- Holds two battery packs side by side in the belly of an outdoor robot and lines them up with their sockets.
- Datum: floor z = 0, middle x = 0, closed end y = 0; packs slide out toward +y.
- Packs: 48 x 150 x 50 high, 0.7 kg each, at x = ±25.5, y 5 to 155, with a 2 mm rail between them.
- Sockets: M16 with a flat 7.2 mm from the axis, toward the floor, at x = ±25.5, z = 25; nuts behind y = 0. They must not turn.
- Floor screws: M5 from below at x = ±63, y = 20 and 132. A post Ø8 rises at (63, 110).
- Door: seats at y = 155.5, with M4 screws at x = ±64, z = 36.
- Room: x ±75, z up to 56.
- Damp. 1,500 a year.

The packs weigh little; what counts is that they meet their sockets. A hat section folded from one 2 mm sheet does it, with no tool to pay for. 5052 aluminium bends without cracking and stands damp.

- **Channel:** 100 mm wide and 51 mm high inside. Each pack has 0.5 mm to the wall and 0.5 mm to the rail, and 1 mm above.
- **End wall:** folded down from the roof. Its two holes have a flat, so a socket can't turn while its nut is tightened.
- **Feet:** they run out to x = ±72 and take four clinch nuts, since the screws come from below. A 9.5 mm hole passes the post.
- **Ears:** folded outward at the open end, with clinch nuts for the door's screws. They end at x = ±74, within the room.

The floor under the bay closes the section, so it needs no bottom of its own.

The part in build123d (millimetres):

```python
"""Battery bay."""

import math
from build123d import *

SIDES = (1, -1)
UP = (Align.CENTER, Align.CENTER, Align.MIN)
CLINCH_HOLE = {3: 4.2, 4: 5.4, 5: 6.4}


def mirrored(points):
    """The points and their twins across the middle of the bay, x = 0."""
    return [(side * p[0], *p[1:]) for p in points for side in SIDES]


BAY_X, BAY_L, BAY_H, BAY_T = 52, 155.5, 53, 2
BAY_SCREWS = mirrored([(63, 20), (63, 132)])
DOOR_X = 72
LATCH_X = 64
LATCH_Z = 36
LANYARD_POST = (63, 110, 13)
PACK, PACK_X = (48, 150, 50), 25.5


def facet(a, b, z, lean):
    """A plane through the plan points a and b at height z, leaning inward by so many degrees; its normal points out."""
    out = Vector(b[1] - a[1], a[0] - b[0], 0).normalized()
    return Plane((*a[:2], z), z_dir=out * math.cos(math.radians(lean)) + Vector(0, 0, math.sin(math.radians(lean))))


def across(y, z, lean, way):
    """A facet that looks toward way * y."""
    return facet((way, y), (-way, y), z, lean)


def turned(*profile):
    """A solid of revolution about z from (radius, z) corners."""
    with BuildPart() as solid:
        with BuildSketch(Plane.XZ):
            Polygon(*profile, align=None)
        revolve(axis=Axis.Z)
    return solid.part


def sleeve(bore, outside, z0, z1, edge=0.0):
    """A ring along z, its outer edges broken by edge."""
    r = outside / 2
    skin = [(r - edge, z0), (r, z0 + edge), (r, z1 - edge), (r - edge, z1)] if edge else [(r, z0), (r, z1)]
    return turned((bore / 2, z0), *skin, (bore / 2, z1))


def bent(path, thickness, radius):
    """The section of a bent sheet, from the corners of its middle line."""
    with BuildSketch() as section:
        with BuildLine():
            FilletPolyline(*path, radius=radius + thickness / 2)
        trace(line_width=thickness)
    return section.sketch


def holes(d, points, z0, z1, plane=Plane.XY):
    """Cuts round holes in the piece that is being built."""
    with Locations(*(plane.location * Pos(*p[:2], min(z0, z1)) for p in points)):
        Cylinder(d / 2, abs(z1 - z0), align=UP, mode=Mode.SUBTRACT)


def pattern(solid, points, mode=Mode.ADD):
    """Adds or cuts a feature at each of the points."""
    with Locations(*points):
        add(solid, mode=mode)


FRONT_VIEW = Plane((0, 0, 0), x_dir=(1, 0, 0), z_dir=(0, -1, 0))  # sketch in x and z, normal -y
X, Y, Z = Vector(1, 0, 0), Vector(0, 1, 0), Vector(0, 0, 1)


def at(x, y, z, way=Z):
    """A place whose z axis points along way."""
    return Plane((x, y, z), x_dir=Y if abs(way.X) > 0.5 else X, z_dir=way).location


SOCKET_Z, SOCKET_FLAT = PACK[2] / 2, 7.2


def socket_shank(play, z0, z1):
    """M16 with a flat on +y, which clocks a battery socket in its hole."""
    with BuildPart() as shank:
        add(sleeve(0, 16 + 2 * play, z0, z1))
        split(bisect_by=across(SOCKET_FLAT + play, 0, 0, 1), keep=Keep.BOTTOM)
    return shank.part


x, low, high, t = BAY_X - BAY_T / 2, BAY_T / 2, BAY_H - BAY_T / 2, BAY_T
start, end, foot = 8, BAY_L - 8, DOOR_X
with BuildPart() as bay:
    extrude(FRONT_VIEW.offset(-end) * bent([(-foot, low), (-x, low), (-x, high), (x, high), (x, low), (foot, low)], t, t), end - start)
    back = bent([(start, high), (t / 2, high), (t / 2, 8)], t, t)  # carries the sockets
    extrude(Plane.YZ * back, BAY_X - 8, both=True)
    for side in SIDES:  # ears for the door's screws
        ear = bent([(side * x, end), (side * x, BAY_L - t / 2), (side * (foot + 2), BAY_L - t / 2)], t, t)
        extrude(Plane.XY.offset(LATCH_Z) * ear, 12, both=True)
    holes(CLINCH_HOLE[5], BAY_SCREWS, 0, t)
    holes(9.5, [LANYARD_POST], 0, t)
    pattern(socket_shank(0.1, -t, 0), [at(side * PACK_X, t, SOCKET_Z, Y) for side in SIDES], Mode.SUBTRACT)
    holes(CLINCH_HOLE[4], mirrored([(LATCH_X, LATCH_Z)]), -BAY_L, t - BAY_L, FRONT_VIEW)

result = bay.part
```
